- First gear of the drive that rolls a robot's forearm; it sits directly in a servo motor's rotor.
- Datum: end face of the rotor, z pointing away from the motor.
- Rotor: an 11 mm H7 socket, 25 mm deep, in a shaft of 22 mm.
- Wheel: module 1, 117 teeth, 20 degrees, profile shift -0.4, 65 mm between centres, from z = 4 to 16.
- Ratio: 9 to 1.
- Torque: 3.5 N m, 8.5 at the peak, reversing; the holding brake acts through the joint as well.
- Speed: up to 4,000 rpm.
- Gear oil.
- Needed: 600 a year.

A ratio of 9 to 1 against 117 teeth leaves 13 teeth for the pinion. Unshifted, so few would be undercut at the root. A shift of 0.4 is more than the 0.24 needed to avoid that, and it matches the wheel's -0.4, so the centre distance stays 65 mm.

The teeth measure 15.8 mm over the tips, too small to bore for a shaft, so pinion and shank are one piece. The shank is 11.03 mm across, to s6, and 24 long. In a socket of exactly 11 mm, its 0.03 mm of interference gives about 215 MPa in the 22 mm rotor and holds some 118 N m. At the loose end of s6 in H7 only 0.01 mm is left. That holds about 39 N m, or 20 if pressing smooths away half of it, which is still over twice the peak, without a key.

The toothed part is 17 mm long and covers the wheel's 12 mm with 4 mm to spare at one end and 1 at the other. 16MnCr5 is turned, hobbed and case hardened, since each of these teeth meets the load nine times as often as the wheel's. The shank is ground afterwards.

CAD program (build123d, mm):

```python
"""Axis 4 pinion. Z = 0 is the rotor's end face, but Z points into the rotor, against the brief's z: the teeth lie at negative Z."""

import math
from typing import NamedTuple
from build123d import *

class Gear(NamedTuple):
    module: float
    teeth: int
    shift: float = 0
    thinning: float = 0.025  # of a tooth; a pair's backlash is the sum of both

    @property
    def tip(self):
        return self.module * (self.teeth + 2 + 2 * self.shift)


def polar(r, angle, about=(0, 0)):
    return (about[0] + r * math.cos(math.radians(angle)), about[1] + r * math.sin(math.radians(angle)))


WRIST_SHANK = 11.03
PINION_4 = Gear(1, 13, 0.4)
PINION_4_BLANK = [(0, -17), (PINION_4.tip, -17, 0.4), (PINION_4.tip, 0), (WRIST_SHANK, 0), (WRIST_SHANK, 24, 0.6), (0, 24)]
Z = Vector(0, 0, 1)


def contour(profile):
    """A turned section as (radius, height) points, with its chamfers."""
    points, out = [Vector(p[0] / 2, p[1]) for p in profile], []
    for k, (p, given) in enumerate(zip(points, profile)):
        size = given[2] if len(given) > 2 else 0
        out += [p + (q - p).normalized() * size for q in (points[k - 1], points[(k + 1) % len(points)])] if size else [p]
    return [(p.X, p.Y) for p in out]


def half_section(profile):
    return Face(Wire.make_polygon([(r, 0, z) for r, z in contour(profile)]))


def toothed(gear):
    """Involute teeth of 20 degrees, the first on +X."""
    m, z, alpha = gear.module, gear.teeth, math.radians(20)
    base, root, tip = m * z / 2 * math.cos(alpha), gear.tip / 2 - 2.25 * m, gear.tip / 2 + 0.1 * m
    involute = lambda a: math.tan(a) - a
    half = lambda r: math.degrees((math.pi / 2 + 2 * gear.shift * math.tan(alpha) - gear.thinning / m) / z + involute(alpha) - involute(math.acos(min(base / r, 1))))
    first, last = (math.sqrt(max(r, base) ** 2 - base ** 2) for r in (root, tip))
    steps = 6 if z <= 30 else 4 if m > 2 else 2
    radii = [math.hypot(base, first + (last - first) * k / steps) for k in range(steps + 1)]
    edges = []
    for k in range(z):
        rise, fall = ([polar(r, 360 * k / z + side * half(r)) for r in radii[::-side]] for side in (-1, 1))
        gap = [(root, k, 1), (root, k + 1, -1)] * (root < base) + [(radii[0], k + 1, -1)]
        for flank, onward in ((rise, fall[:1]), (fall, [polar(r, 360 * j / z + side * half(r)) for r, j, side in gap])):
            edges += [Edge.make_three_point_arc(*flank[i:i + 3]) for i in range(0, steps, 2)] + [Edge.make_line(a, b) for a, b in zip([flank[-1], *onward], onward)]
    return Wire(edges)


def cut_teeth(gear, start, end):
    gaps = Face(Wire.make_circle(gear.tip / 2 + 2), [toothed(gear)])
    extrude(gaps.moved(Pos(0, 0, start)), end - start, dir=Z, mode=Mode.SUBTRACT)


def machine(cuts):
    for cut in cuts.values():
        add(cut.solids(), mode=Mode.SUBTRACT)


def tooth_span(blank, gear):
    heights = [p[1] for p in blank if p[0] == gear.tip]
    return min(heights), max(heights)


blank = PINION_4_BLANK
gear = PINION_4
cuts = {}

with BuildPart() as piece:
    revolve(half_section(blank), Axis.Z)
    machine(cuts)
    cut_teeth(gear, *tooth_span(blank, gear))

result = piece.part
```
